Folding arm of a toy quadcopter, carrying one motor and rotor. Datum: rotor axis, x outward; heights z from the ground; mm.
- Hinge: 7 mm post at x -38, in a fork open from z 24.2 to 31.8. The fork's stops suit an arm 11 wide.
- The same part serves all corners; two fold 125° clockwise, two anticlockwise. A sprung bump, radius 0.8, its centre 5.3 from the hinge axis when free, presses toward the post at 117.5° from +x, on either side, and must click at both ends and press the arm on its stop.
- Rotor shaft: two bushes, 4 x 3, bore 2, outer faces at z 19.9 and 39.8.
- Gear, 20.5 across, z 17.2 to 19.8.
- Motor 8 x 23, shaft down, front at z 20.4, x -12.2. It needs air. Two 0.8 mm leads run from its top to the hinge.
- A cover closes the underside, with 1.4 x 4 screws at x 14.8 and -22.3.
- Blades pass above z 47.
- Loads: 0.6 N lift; 15 N sideways at the rotor.
- 800,000 a year.

Everything that must stay aligned, the bushes, the motor and the hinge, goes into one ABS moulding, open below so that it draws straight off its core. The screw lug at x 14.8 is trimmed flush with the inside of the pod's wall: a fully round lug would reach past it and, as it ends at z 20.9, hook the core by 0.12 mm. Beside the screw hole 0.9 mm stays.

The gear sets the pod: 26.2 mm across with 1 mm walls, narrowing toward the arm. A tube inside takes both bushes in seats of 3.96 mm. The motor slides up into an 8.1 mm socket, where four crush ribs leave 7.9 mm, so it grips without close tolerances. The tower over it ends at z 46.2, clear of the blades, with room for the leads to turn down into a duct. Slots in the tower and pod pass air.

The arm is a channel, 11 mm wide with 1.2 mm walls. At 15 N it bends at about 6 MPa. A cross rib wedges the leads against its wall.

The eye has two notches at ±115.5 degrees. Each is 2 degrees short of the bump when the arm meets its stop, so the spring keeps pressing. Mirrored notches let one part fold either way.

The model, in FreeCAD:

```python
"""Arm."""

import math
import FreeCAD as App
import Part
from FreeCAD import Vector

WALL = 1.0
STUB_WALL = 1.2
DRAFT = 1.0
RIB_DRAFT = 0.6
RIB, THICK_RIB = 1.0, 1.35
PRESS = 0.04  # interference of the bush seats; each bush lies between the shoulder of its seat and the gear or hub on the shaft
SMALL_SCREW = (1.4, 4, 2.7, 1.15)
SMALL_PILOT = 1.1
SMALL_BOSS = 3.3
PIVOT_X = -38
FOLD = 125
LEAD_GRIP = 1.5
POST_D = 7
HINGE_PLAY = 0.2
BUMP_ANGLE, OVER_CENTRE = 180 - FOLD / 2, 2
NOTCH_APEX, NOTCH_FLOOR, NOTCH_FLANK = 4.15, 4.65, 42
ARM_W, ARM_RIM_Z, ARM_TOP_Z, ARM_BEVEL = 11, 24.3, 31.6, 1.0
CHANNEL_END_X, EYE_RING_D, COMB_X = -34.6, 9.8, -26.6
POD_X, POD_R, POD_END_X, POD_END_HALF = 1.2, 13.1, -18.5, 6.7
POD_RIM_Z, POD_TOP_Z, POD_BEVEL = 16.2, 36.5, 1.2
VENT_ANGLES, VENT_W, VENT_R, VENT_Z = (72, 126, -72, -126), 2.2, 10.7, 33
RIDGE_W, RIDGE_Z = 7.6, 39.5
TOWER_D, TOWER_Z, TOWER_CEILING_Z, TOWER_ROOT_Z, TOWER_ROUND = 10.2, 46.2, 45, 33.5, 2.1
CROWN_SLOTS, CROWN_SLOT_W = [(0, 43), (60, 40.3), (-60, 40.3), (120, 42.5), (-120, 42.5)], 1.7
TUBE_D, TUBE_BORE, TUBE_Z = 5.9, 2.8, 20.2
SOCKET_D, SOCKET_Z, DUCT_W, DUCT_R, DUCT_BEND = 10.5, 26, 2.2, 5.4, 2.8
CRUSH_RIBS, CRUSH_RIB_W, CRUSH = 4, 1.2, 0.1
LUG_X, LUG_H = 14.8, 4.7
ARM_SCREW_X = -22.3
MOTOR_D = 8
MOTOR_L = 23
MOTOR_Z = 20.4
MODULE = 0.4
PINION_TEETH = 11
GEAR_TEETH = 50
MOTOR_X = -MODULE * (PINION_TEETH + GEAR_TEETH) / 2
BUSH_D = 4
BUSH_L = 3
BUSH_PROUD = 0.3


def lean(height, angle=DRAFT):
    return abs(height) * math.tan(math.radians(angle))


def placed(shape, x, angle=0):
    """The shape, turned about the Z axis and then moved along X."""
    return shape.rotated(Vector(0, 0, 0), Vector(0, 0, 1), angle).translated(Vector(x, 0, 0))


def polygon(points):
    return Part.makePolygon([*points, points[0]])


def drafted(plan, z0, z1, angle):
    """The plan, a function of height and inset, stands at z0 and narrows toward z1."""
    return Part.makeLoft([plan(z0, 0), plan(z1, lean(z1 - z0, angle))], True, True)


def block(x0, x1, y0, y1, z0, z1, angle):
    """A box that has these sizes at z0 and narrows toward z1."""
    def plan(z, inset):
        return polygon([
            Vector(x0 + inset, y0 + inset, z),
            Vector(x1 - inset, y0 + inset, z),
            Vector(x1 - inset, y1 - inset, z),
            Vector(x0 + inset, y1 - inset, z),
        ])
    return drafted(plan, z0, z1, angle)


def rib(x0, x1, y0, y1, root, tip, angle=RIB_DRAFT):
    """A rib, or the steel that forms a window: these sizes at its tip, thicker toward its root."""
    more = lean(tip - root, angle)
    return block(min(x0, x1) - more, max(x0, x1) + more, min(y0, y1) - more, max(y0, y1) + more, root, tip, angle)


def peg(d, root, tip, angle=RIB_DRAFT):
    """A boss, or the pin that cores a hole: this diameter at its tip, thicker toward its root."""
    return Part.makeCone(d / 2 + lean(tip - root, angle), d / 2, abs(tip - root), Vector(0, 0, root), Vector(0, 0, tip - root))


def turned(*profile):
    face = Part.Face(polygon([Vector(x, 0, z) for x, z in profile]))
    return face.revolve(Vector(0, 0, 0), Vector(0, 0, 1), 360)


def bore(d, mouth, floor, lead=0.3, angle=0):
    """A hole with a lead-in at its mouth."""
    way, r = math.copysign(1, floor - mouth), d / 2 + lean(floor - mouth, angle)
    return turned((0, mouth), (r + lead, mouth), (r, mouth + way * lead), (d / 2, floor), (0, floor))


def bevelled(plan, z0, z1, bevel, inset=0):
    """A drafted form whose top edge is chamfered; the chamfer of an inset form keeps the wall even."""
    bevel -= inset * (2 - math.sqrt(2))
    edge = z1 - bevel * math.cos(math.radians(DRAFT))
    return Part.makeLoft([plan(z0, 0), plan(edge, lean(edge - z0)), plan(z1, lean(z1 - z0) + bevel)], True, True)


def slot_plan(x0, x1, r, z):
    """A slot between the centres x0 and x1."""
    return Part.Wire([
        Part.LineSegment(Vector(x0, -r, z), Vector(x1, -r, z)).toShape(),
        Part.Arc(Vector(x1, -r, z), Vector(x1 + r, 0, z), Vector(x1, r, z)).toShape(),
        Part.LineSegment(Vector(x1, r, z), Vector(x0, r, z)).toShape(),
        Part.Arc(Vector(x0, r, z), Vector(x0 - r, 0, z), Vector(x0, -r, z)).toShape(),
    ])


def pod_plan(z, inset):
    """A circle round the gear, drawn out along tangents to the end that the arm joins."""
    a = math.atan2(POD_END_HALF, POD_END_X - POD_X) - math.acos(POD_R / math.hypot(POD_END_X - POD_X, POD_END_HALF))
    r, end = POD_R - inset, POD_END_X - POD_X + inset
    x, y, half = r * math.cos(a), r * math.sin(a), (r - end * math.cos(a)) / math.sin(a)
    p1, p2 = Vector(POD_X + x, y, z), Vector(POD_X + end, half, z)
    p3, p4 = Vector(POD_X + end, -half, z), Vector(POD_X + x, -y, z)
    return Part.Wire([
        Part.LineSegment(p1, p2).toShape(),
        Part.LineSegment(p2, p3).toShape(),
        Part.LineSegment(p3, p4).toShape(),
        Part.Arc(p4, Vector(POD_X + r, 0, z), p1).toShape(),
    ])


def pod(inset):
    return bevelled(lambda z, more: pod_plan(z, inset + more), POD_RIM_Z, POD_TOP_Z - inset, POD_BEVEL, inset)


def channel(inset):
    """The way of the leads, which ends round the eye."""
    room = block(CHANNEL_END_X - STUB_WALL + inset, MOTOR_X, inset - ARM_W / 2, ARM_W / 2 - inset, ARM_RIM_Z, ARM_TOP_Z - inset, DRAFT)
    return room.cut(placed(peg(EYE_RING_D - 2 * (STUB_WALL - inset), ARM_TOP_Z, ARM_RIM_Z), PIVOT_X))


def pod_door():
    """The gap in the end of the pod, under the arm, which the gear cover closes."""
    return rib(POD_END_X - 1, POD_END_X + 2, -ARM_W / 2, ARM_W / 2, POD_RIM_Z, ARM_RIM_Z)


def lead_duct(wall, root):
    """From the brush cap the leads bend down in it, clear of the can's rim. With a wall, it is the blister on the tower."""
    duct = domed(2 * (DUCT_R + wall), TOWER_CEILING_Z + wall, DUCT_BEND + wall, root)
    return duct.common(rib(-2 * DUCT_R, -1, -DUCT_W / 2 - wall, DUCT_W / 2 + wall, root, TOWER_Z))


def motor_seat():
    rear = MOTOR_Z + MOTOR_L
    seat = bore(MOTOR_D + 0.1, SOCKET_Z, rear, 0.1, RIB_DRAFT)  # seat for a coreless motor 8 x 23
    r = (MOTOR_D - CRUSH) / 2
    profile = [(0.3, SOCKET_Z), (1, SOCKET_Z), (1, rear), (0, rear), (0, SOCKET_Z + 1)]
    crush_rib = Part.Face(polygon([Vector(r + x, -CRUSH_RIB_W / 2, z) for x, z in profile])).extrude(Vector(0, CRUSH_RIB_W, 0))
    seat = seat.cut([placed(crush_rib, 0, (180 + 360 * i) / CRUSH_RIBS) for i in range(CRUSH_RIBS)])
    seat = seat.fuse([peg(MOTOR_D - 1.6, rear - 1, TOWER_CEILING_Z), lead_duct(0, SOCKET_Z)])
    seat = placed(seat, MOTOR_X)
    seat = seat.fuse(rib(POD_END_X, MOTOR_X, -DUCT_W / 2 - 0.3, DUCT_W / 2 + 0.3, SOCKET_Z, ARM_TOP_Z - STUB_WALL))
    return seat.removeSplitter()


def ridge_room():
    return rib(MOTOR_X + SOCKET_D / 2 + 0.2, -TUBE_D / 2 - 0.2, WALL - RIDGE_W / 2 + 0.3, RIDGE_W / 2 - WALL - 0.3, POD_TOP_Z - WALL - 0.5, RIDGE_Z - WALL, DRAFT)


def domed(d, top, radius, root=TOWER_ROOT_Z):
    tower = peg(d, root, top, DRAFT)
    return tower.makeFillet(radius, [e for e in tower.Edges if abs(e.CenterOfMass.z - top) < 0.01])


def pod_vents():
    return [*(placed(rib(VENT_R, POD_R + 3, -VENT_W / 2, VENT_W / 2, POD_TOP_Z + 1, VENT_Z, 2), POD_X, a) for a in VENT_ANGLES),
            *(placed(rib(MOTOR_D / 2 - 0.9, TOWER_D / 2 + 0.7, -CROWN_SLOT_W / 2, CROWN_SLOT_W / 2, TOWER_Z + 1, z, 2), MOTOR_X, a) for a, z in CROWN_SLOTS)]


def beam(z, inset):
    return slot_plan(PIVOT_X, MOTOR_X, ARM_W / 2 - inset, z)


def ridge(z, inset):
    return slot_plan(MOTOR_X, 0, RIDGE_W / 2 - inset, z)


def notch(z, inset):
    flank = [(r, lean(r - NOTCH_APEX, NOTCH_FLANK) - inset / math.cos(math.radians(NOTCH_FLANK)))
             for r in (NOTCH_FLOOR + inset, ARM_W / 2 + 0.5 - inset)]
    return polygon([*(Vector(r, -t, z) for r, t in flank), *(Vector(r, t, z) for r, t in reversed(flank))])


def make_arm():
    ceiling = POD_TOP_Z - WALL / 2
    arm = pod(0).fuse([
        bevelled(beam, ARM_RIM_Z, ARM_TOP_Z, ARM_BEVEL - 0.3),
        bevelled(ridge, ceiling, RIDGE_Z, 0.8),
        placed(domed(TOWER_D, TOWER_Z, TOWER_ROUND), MOTOR_X),
        placed(lead_duct(WALL - 0.05, ARM_TOP_Z - WALL / 2), MOTOR_X),
        # hollowing the pod trims this lug flush with the wall, so that it doesn't hook the core
        placed(peg(SMALL_BOSS, POD_RIM_Z, POD_RIM_Z + LUG_H), LUG_X),
    ]).removeSplitter()
    arm = arm.cut([pod(WALL), channel(STUB_WALL), pod_door(), ridge_room()])
    # Bearing tube, motor socket and screw bosses
    arm = arm.fuse([
        peg(TUBE_D, ceiling, TUBE_Z),
        placed(peg(SOCKET_D, ceiling, SOCKET_Z), MOTOR_X),
        rib(POD_END_X + 0.8, MOTOR_X, -3.2, 3.2, ceiling, ARM_TOP_Z - STUB_WALL),
        rib(MOTOR_X, 0, -RIB / 2, RIB / 2, RIDGE_Z - WALL / 2, SOCKET_Z + 1),
    ]).removeSplitter()
    arm = arm.cut(motor_seat())
    arm = arm.cut(peg(TUBE_BORE, TUBE_Z, RIDGE_Z))
    arm = arm.cut(bore(BUSH_D - PRESS, TUBE_Z, TUBE_Z + BUSH_L - BUSH_PROUD, 0.2))  # seats for sintered bushes 2 x 4 x 3
    arm = arm.cut(bore(BUSH_D - PRESS, RIDGE_Z, RIDGE_Z - BUSH_L + BUSH_PROUD, 0.2))
    comb = ARM_W / 2 - STUB_WALL - LEAD_GRIP  # the leads are wedged between this rib and the wall, so no pull reaches the brush cap
    arm = arm.fuse([
        placed(peg(SMALL_BOSS, ARM_TOP_Z - WALL / 2, ARM_RIM_Z), ARM_SCREW_X),
        rib(COMB_X - THICK_RIB / 2, COMB_X + THICK_RIB / 2, -comb, comb, ARM_TOP_Z - WALL / 2, ARM_RIM_Z + 0.2),
    ]).removeSplitter()
    arm = arm.cut([
        placed(bore(SMALL_PILOT, ARM_RIM_Z, ARM_RIM_Z + SMALL_SCREW[1], 0.2, RIB_DRAFT), ARM_SCREW_X),
        placed(bore(SMALL_PILOT, POD_RIM_Z, POD_RIM_Z + LUG_H - WALL, 0.2, RIB_DRAFT), LUG_X),
    ])
    arm = arm.cut(pod_vents())
    # Eye, with two detent notches. They lie past the stops, so that the spring presses the arm against these
    arm = arm.cut(placed(bore(POST_D + HINGE_PLAY, ARM_RIM_Z, ARM_TOP_Z, 0.3, RIB_DRAFT), PIVOT_X))
    for side in (-1, 1):
        arm = arm.cut(placed(drafted(notch, ARM_TOP_Z, ARM_RIM_Z, RIB_DRAFT), PIVOT_X, side * (BUMP_ANGLE - OVER_CENTRE)))
    return arm.removeSplitter()


result = make_arm()
Part.show(result)
```
